Users of our benchtop centrifuge need a 5 mm hexagon driver now and then to take the rotor off, and it gets lost. Give it a place on the back of the machine.

The driver weighs 30 g. It has a T-handle 70 mm long and 12 mm thick, and 90 mm of hexagonal shaft below that. Two of the shaft's flats are square to the handle's length. It should hang upright along the rear wall with the handle parallel to the wall, and come out with one hand by a straight pull away from the machine. It must not drop out when the machine is carried.

The wall is flat PC-ABS, 3 mm thick, leaning 11 degrees from upright. It has no holes or bosses at this place, and we don't want any. Holder and driver together may stand out 20 mm from it. The machine lives indoors and is wiped down. We make 4,000 a year, one holder on each.

A clip with two springy arms does this in one piece, with no screw. It is moulded in ABS, which is springy enough and glues well to a PC-ABS wall. The back plate gives 26 × 14 mm for the glue.

The arms stand 5.1 mm apart, so the 5 mm shaft sits between them with its flats against their faces and can't turn. Their lips close to 4.3 mm. Each arm must give 0.35 mm to let the shaft pass, and that keeps the driver in when the machine is carried. With 1.2 mm thickness and 9.3 mm free length the strain is 1.5 × 1.2 × 0.35 / 9.3² = 0.7%. Flared ends guide the shaft in, and a rib between the arms stops it at the back.

The T-handle rests on the holder's top edge, which carries the weight. The shaft's axis is 9 mm from the wall, which leaves 3 mm behind the 12 mm handle.

The section is the same all the way up, apart from draft, so the mould opens along the shaft and needs no slides.

CAD program (build123d, mm):

```python
"""Tool holder. Two springy arms with flared lips take the driver across its flats.

The origin is on the shaft's axis, at half the holder's height. z runs along the shaft, and the wall is at y = 9.
"""

from build123d import *

HEX_KEY = 5
HOLDER_W, HOLDER_H, HOLDER_REACH, HOLDER_ARM, HOLDER_MOUTH = 26, 14, 9, 1.2, 4.3

flat, mouth, t = HEX_KEY / 2 + 0.05, HOLDER_MOUTH / 2, HOLDER_ARM
with BuildPart() as holder:
    with BuildSketch():
        Polygon((flat, HOLDER_REACH), (flat, -1.5), (mouth, -2.3), (mouth + 1.5, -5.3), (mouth + 1.5 + t, -4.8), (flat + t, -2.3), (flat + t, HOLDER_REACH), align=None)
        mirror(about=Plane.YZ)
        with Locations((0, HOLDER_REACH)):
            Rectangle(HOLDER_W, 2, align=(Align.CENTER, Align.MAX))
            Rectangle(1.6, HOLDER_REACH - 2.9, align=(Align.CENTER, Align.MAX))
    extrude(amount=HOLDER_H / 2, taper=0.55, both=True)

result = holder.part
```
